Under the floor of a cell-culture cabinet, gas is blown from back to front over an activated carbon sachet. This part carries the sachet and lifts out with it.
- Sachet: 140 mm wide, 150 long in the direction of flow, 30 high, 300 g, soft.
- Stands loose on a flat bottom, with 74 mm of height under the floor.
- Comes up through a floor opening 202 mm wide and 182 long. Posts in its corners leave 160 mm clear between them across the width.
- Gas must reach the sachet freely from back and front.
- Sterilised in an autoclave between sachets; otherwise damp gas and dilute bleach.
- 80 per year.

Autoclave steam rules out most plastics that we could form ourselves, and bleach rules out plain steel. Stainless 316, passivated, stands the steam, and dilute bleach too if it is soon rinsed off with water. Bleach that dries on it or goes into the autoclave with it will pit it, so the tray is always rinsed first.

The gas runs from back to front, so I leave those two ends open and turn up only the sides. That makes a simple channel with two bends and no corners to weld or to trap dirt. The sides are 25 mm high, enough to keep a soft 30 mm sachet in place and to give the fingers a hold.

It is 150 mm wide, which leaves 5 mm to the posts on each side as it comes up, and 4 mm beside the sachet within. The length of 160 mm supports the whole sachet and passes the 182 mm opening. For 300 g, 1 mm sheet is stiff enough. The blank is laser-cut, then folded on the brake with an inside radius of 1 mm.

The fingers lift the tray by cut edges 1 mm thick, which with burrs and square corners can cut skin or gloves. So I round the blank's four corners, which become the upper corners of the sides, to 5 mm, and have all its edges deburred before folding.

CAD program (CadQuery, mm):

```python
"""Tray."""

import cadquery as cq

TRAY, TRAY_T = (160, 150, 25), 1
CORNER_R = 5  # upper corners of the sides; all edges are deburred before folding

tray = (
    cq.Workplane("XY")
    .box(*TRAY, centered=(True, False, False))
    .edges("|X and <Z")
    .fillet(2 * TRAY_T)
)
channel = (
    cq.Workplane("XY", origin=(0, TRAY_T, TRAY_T))
    .box(TRAY[0], TRAY[1] - 2 * TRAY_T, TRAY[2], centered=(True, False, False))
    .edges("|X and <Z")
    .fillet(TRAY_T)
)

result = tray.cut(channel).edges("|Y and >Z").fillet(CORNER_R)
```
